A robot arm stands on a lifting column. This plate joins the two, and all positions are from the column's axis, in mm.

- Below: the top edges of two upright plates, each 15 thick, centred at y ±96.5. Each has three M8 threads at x −70, 0 and 70.
- Above: the arm's round foot, Ø186. It is held by four M8 screws on a radius of 83, at 45° to the axes. The screws are 25 long and their heads sit 12 above the plate.
- Two Ø8 dowels, 20 long, at x ±83, y 0, place the foot. They stand out by 8.
- Column outline: 230 × 211, to be covered.
- Load: 690 Nm of twist and 690 Nm of tilt in a hard stop, where the arm's brakes slip.
- The arm must be removable without opening the column. 200 a year.

The arm has to come off from above, so its four screws need threads in the plate itself. That sets the thickness. The screws reach 13 mm in, and 20 mm of 6061 holds them with room for the 12 mm deep dowel holes.

At 690 Nm of tilt, two screws at 117 mm from the opposite pair share the pull: 690 / (2 × 0.117) = 2.95 kN each.

The foot's edge, at a radius of 93, overlaps the two middle column screws at y ±96.5. Those two heads must sink, so all six screws get the same counterbores, 9 mm deep. The heads lie 1 mm below the surface, and 11 mm of plate stays under them.

The plate is milled from both faces and all round to 240 × 220 mm, so it stands 5 mm and 4.5 mm over the column. Both dowel holes are plain reamed holes; any freedom between the two is left to the foot.

The model, in OpenSCAD:

```openscad
// Top plate.

$fn = 96;
eps = 0.01;

CLEAR = 9;         // M8
COUNTERBORE = 14;  // M8
FOOT_BOLT_R = 83;
FOOT_DOWEL = [8, 20];
TOP_PLATE = [240, 220, 20];
CORNER_R = 6;
RAIL_SEAT = 59;
BLOCK = [44, 30, 77];
SIDE_PLATE = [200, 15];
SIDE_Y = RAIL_SEAT + BLOCK[1];
TOP_SCREWS = [-70, 0, 70];

// Seats on a circle; each one's z points out of the hole.
module bolt_circle(r, count, z, start = 0) {
    for (k = [0 : count - 1])
        rotate([0, 0, start + 360 * k / count])
            translate([r, 0, z])
                children();
}

module grid(xs, ys, z = 0) {
    for (x = xs, y = ys)
        translate([x, y, z])
            children();
}

function both(value) = [-value, value];

module drill(d, depth, above = eps) {
    translate([0, 0, -depth])
        cylinder(d = d, h = depth + above);
}

// Clearance hole under a seat for a cap screw, with room for the head above it.
module counterbore(depth, above) {
    drill(CLEAR, depth + eps);
    drill(COUNTERBORE, 0, above + eps);
}

module foot_seats(z) {
    bolt_circle(FOOT_BOLT_R, 4, z, 45)
        children();
}

module top_screws(z) {
    grid(TOP_SCREWS, both(SIDE_Y + SIDE_PLATE[1] / 2), z)
        children();
}

module top_plate() {
    t = TOP_PLATE[2];
    difference() {
        linear_extrude(height = t)
            offset(r = CORNER_R)
                square([TOP_PLATE[0] - 2 * CORNER_R, TOP_PLATE[1] - 2 * CORNER_R], center = true);
        top_screws(t - 9) counterbore(t - 9, 9);
        foot_seats(t) drill(8, t + eps);
        bolt_circle(FOOT_BOLT_R, 2, t) drill(FOOT_DOWEL[0], 12);
    }
}

top_plate();
```
